- Roof of a racing quadcopter: closes the frame, traps the camera mount and carries the radio parts.
- Datum: craft centre, nose toward -y.
- Sits on four standoffs with M3 threads at (±17.75, ±30).
- Camera plates, 2 mm thick, rise through it at x = ±11.9, with tabs 5 mm long centred at y = -30. A spare pair of places is wanted at (±10.5, -39.3).
- The camera tilts below the nose about y = -36.5, 16.8 mm under this plate. Its 17 mm lens barrel must be able to rise past the front edge to 30°.
- Antenna socket with a 6.35 mm thread at (0, 29.5).
- Taped beneath: a 30 × 21 mm video transmitter at (-2, -7.5) and an 11 × 15 mm receiver, with its own aerial, at (-9.5, 15).
- Leads are held with narrow cable ties.
- Carries about 13 g, at up to 73 m/s²; also crashes.
- 1,000 a year.

A receiver aerial works directly below this plate, so the sheet must let radio through. Phenolic laminate does. At 2 mm it has little to carry: 13 g at 73 m/s² is about 1 N.

The outline is about 90 mm long, wide at the standoffs and narrow at the waist. At the nose an open notch, 11 to 14 mm wide, reaches back to y = -36.3. The crown of the lens barrel rises into it, and the notch's edges end the upward tilt.

The camera tabs get slots of 5.1 × 2.1 mm with a 1.6 mm relief across each end, because a round cutter leaves no square corners. The same slot is repeated at the spare places.

The antenna hole is 6.5 mm and the screw holes are 3.2 mm. Ten slots of 3.3 × 2 mm are cut for cable ties, but only six are free. The four at y = -17.4 run from y = -19.05 to -15.75, and the transmitter beneath, with its front edge at y = -18, leaves only about 1 mm of their length open. Leads are tied at the other six. The vents over the transmitter are ornament. Everything is a through cut, so the plate is routed in one setting.

CAD program (CadQuery, mm):

```python
"""Top plate."""

import math

import cadquery as cq

TOP_T = 2
SIDE_T = 2
POST_X = 17.75
POST_Y = 30
M3_HOLE = 3.2
RELIEF = 1.6  # dog-bones and the narrowest cuts, for a 1.5 mm cutter
TAB_PLAY = 0.1
HEAD_TAB = 5
HEAD_TAB_Y = -30
SPARE_TAB_X = 10.5
SPARE_TAB_Y = -39.3
TIE_SLOT, TIE_SLOTS = (3.3, 2), [(7.8, -24.2), (7.8, -17.4), (12.6, -17.4), (5.6, 36), (5.6, 42)]
TOP_HALF = [(5.7, -36.3, 1.3), (6.9, -44.6, 0.8), (16, -44.6, 2), (21.7, -30.2, 4), (17.7, -21, 20), (15.8, 0, 150), (17.6, 21, 15), (21.4, 27.5, 5),
            (21.4, 32, 2.5), (17.7, 34, 1.5), (16.4, 45.3, 0.4), (14.8, 42.9, 1.3), (11, 42.9, 4), (7.5, 45.3, 5), (4.2, 46, 0.6), (2.7, 42.8, 2.6)]
VENT_W = 1.7
VENT_ARC = [(-7.2, 5.8), (-8, -1.5), (-6.9, -8.4)]
VENT_EYE = [(-3.7, -2), (-2.9, -4.2)]
VENT_VEE = [(-4.9, -11.5), (-2, -13.8), (5.2, -6.8), (9, -0.6)]
VENT_CHEEK = [(2.3, 0.9, 0.9), (1.4, -4.3, 1.2), (6, -7.9, 0.9), (8.8, -5.8, 0.9), (4.8, -0.3, 2)]
VENT_EAR = [(5.3, 15.8, 0.8), (5.8, 8, 3), (5.9, 2.5, 0.9), (11.2, 2.6, 0.8), (8.4, 6.3, 0.5), (9.3, 8.3, 1.5), (7.5, 12, 2), (7.2, 15.8, 0.8)]
ROTORS = {  # side, end, hand (1: anticlockwise from above), angle of the first blade
    "front left": (1, -1, -1, -19), "front right": (-1, -1, 1, -45), "rear right": (-1, 1, -1, 39), "rear left": (1, 1, 1, 12)}
CAMERA_W = 21.8
SIDE_X = (CAMERA_W + SIDE_T) / 2
SMA_Y = 29.5
SMA_HOLE = 6.5
QUADRANTS = [(side, end) for side, end, _, _ in ROTORS.values()]
POSTS = [(side * POST_X, end * POST_Y) for side, end in QUADRANTS]


def rounded(corners):
    """An outline through (x, y, radius) corners."""
    face = cq.Face.makeFromWires(cq.Wire.makePolygon([cq.Vector(x, y, 0) for x, y, _ in corners], close=True))
    for x, y, radius in corners:
        if radius:
            corner = min(face.Vertices(), key=lambda v: math.hypot(v.X - x, v.Y - y))
            face = face.fillet2D(radius, [corner])
    return face.outerWire()


def both_sides(half):
    return half + [(-x, *rest) for x, *rest in reversed(half)]


def pair(x, y):
    return (x, y), (-x, y)


def cut_tab_slots(body, places, tab):
    """Slots for tabs of the camera plate, with a relief across each end."""
    length = tab + TAB_PLAY
    reliefs = [(x, y + end * (length - RELIEF) / 2) for x, y in places for end in (-1, 1)]
    return (
        body.pushPoints(places).rect(SIDE_T + TAB_PLAY, length).cutBlind(TOP_T)
        .pushPoints(reliefs).slot2D(SIDE_T + TAB_PLAY + RELIEF, RELIEF).cutBlind(TOP_T)
    )


plate = cq.Workplane("XY").newObject([rounded(both_sides(TOP_HALF))]).toPending().extrude(TOP_T)
plate = cut_tab_slots(plate, [*pair(SIDE_X, HEAD_TAB_Y), *pair(SPARE_TAB_X, SPARE_TAB_Y)], HEAD_TAB)  # the front pair is spare
plate = plate.pushPoints([place for slot in TIE_SLOTS for place in pair(*slot)]).slot2D(*TIE_SLOT, 90).cutBlind(TOP_T)

# ornamental vents over the transmitter
plate = plate.moveTo(*VENT_ARC[0]).threePointArc(*VENT_ARC[1:]).offset2D(VENT_W / 2).cutBlind(TOP_T)
for line, width in ((VENT_EYE, 2.2), (VENT_VEE, VENT_W)):
    for (x0, y0), (x1, y1) in zip(line, line[1:]):
        length = math.hypot(x1 - x0, y1 - y0)
        angle = math.degrees(math.atan2(y1 - y0, x1 - x0))
        plate = plate.pushPoints([((x0 + x1) / 2, (y0 + y1) / 2)]).slot2D(length + width, width, angle).cutBlind(TOP_T)
for vent in (VENT_CHEEK, VENT_EAR):
    plate = plate.newObject([rounded(vent)]).toPending().cutBlind(TOP_T)

plate = plate.pushPoints(POSTS).circle(M3_HOLE / 2).cutBlind(TOP_T)
plate = plate.pushPoints([(0, SMA_Y)]).circle(SMA_HOLE / 2).cutBlind(TOP_T)

result = plate
```
